- Holds two charging contacts apart on the nose of a barn robot: 24 V nominal, 25 A, wet with slurry.
- Datum: the steel seat behind it, 8 mm thick, and the axis of the main contact. Four M8 screws come through the seat from behind, on a 40 mm square about the axis.
- The front face must stand 66 mm ahead of the seat.
- The main contact has a collar of 30 mm on the front face, a spigot 20 mm across and 42 mm long, and an M16 stud that goes on through the seat.
- The return contact is a 6 mm rod, 29 mm above the axis, with a 10 mm hexagon nut on the front face.
- The block passes an 84 mm hole in the body without touching it.
- A knock of 2 kN sideways, 68 mm ahead of the front face.
- One per robot, 300 a year.

The block must insulate when wet and still take a blow, which suits acetal: it absorbs little water and is tough. A round shape fits the round hole, so it is turned from rod to 78 mm, which leaves 3 mm all round.

The spigot's bore is 43 mm deep. The knock presses the spigot against it with about 33 MPa at the worst edge, even if the collar gave no help, about half of what acetal stands. Behind the bore, the block has 23 mm of M16 thread for the stud.

At the seat the knock becomes 2 kN × 134 mm = 268 N m, and the two most loaded screws pull with about 2.1 kN each. Their threads are tapped 26 mm deep from behind. With some 20 mm engaged, the plastic sees a shear stress of under 8 MPa.

The rod passes through a 6.6 mm hole. Collar and nut stay at least 8 mm apart on the front face. A 1 mm chamfer breaks the front edge.

The model, in build123d:

```python
"""Contact block. The seat's face lies at x = -450 and the main contact's axis at y = 0, z = 439; the front face looks toward -x, and z is up."""

from build123d import *

PX = (1, 0, 0)
NX = (-1, 0, 0)
UP = (0, 0, 1)


def grid(dx, dy, about=(0, 0)):
    return [(about[0] + i * dx / 2, about[1] + j * dy / 2) for i in (-1, 1) for j in (-1, 1)]


PANEL_X = 450
BLOCK_X, BLOCK_D = -516, 78
PIN_Z = 439
PIN_SPIGOT = (20, 42)
PIN_M = 16
ROD_Z = 468
ROD_D = 6
BLOCK_BACK = -450
BLOCK_SCREWS = grid(40, 40, (0, PIN_Z))
BLOCK_THREAD = 26


def at(point, z_dir=UP, x_dir=None):
    return Plane(point, x_dir=x_dir, z_dir=z_dir).location


def rod(d, point, way, long, mode=Mode.ADD):
    with Locations(at(point, way)):
        Cylinder(d / 2, long, align=(Align.CENTER, Align.CENTER, Align.MIN), mode=mode)


def holes(d, points, way, depth):
    with Locations(*[at(p, way) for p in points]):
        Cylinder(d / 2, depth, align=(Align.CENTER, Align.CENTER, Align.MIN), mode=Mode.SUBTRACT)


PITCH = {3: 0.5, 4: 0.7, 5: 0.8, 6: 1, 8: 1.25, 10: 1.5, 12: 1.75, 16: 2}
CORE = {3: 2.5, 4: 3.3, 5: 4.2, 6: 5, 8: 6.8, 10: 8.5, 12: 10.2, 16: 14}
CLEAR = {3: 3.4, 4: 4.5, 5: 5.5, 6: 6.6, 8: 9, 10: 11}
TAP_RUN_OUT = 2  # pitches of drilled hole under a blind thread


def blind_threads(m, points, way, depth):
    holes(m, points, way, depth)
    holes(CORE[m], points, way, depth + TAP_RUN_OUT * PITCH[m])


def on_panel(spots, x=PANEL_X):
    return [(x, y, z) for y, z in spots]


BLOCK_LONG, BLOCK_CHAMFER = BLOCK_BACK - BLOCK_X, 1

with BuildPart() as block:
    rod(BLOCK_D, (BLOCK_X, 0, PIN_Z), PX, BLOCK_LONG)
    chamfer(block.edges().filter_by(GeomType.CIRCLE).sort_by(Axis.X)[0], BLOCK_CHAMFER)
    holes(PIN_M, [(BLOCK_X, 0, PIN_Z)], PX, BLOCK_LONG)
    holes(PIN_SPIGOT[0], [(BLOCK_X, 0, PIN_Z)], PX, PIN_SPIGOT[1] + 1)
    holes(CLEAR[ROD_D], [(BLOCK_X, 0, ROD_Z)], PX, BLOCK_LONG)
    blind_threads(8, on_panel(BLOCK_SCREWS, BLOCK_BACK), NX, BLOCK_THREAD)

result = block.part
```
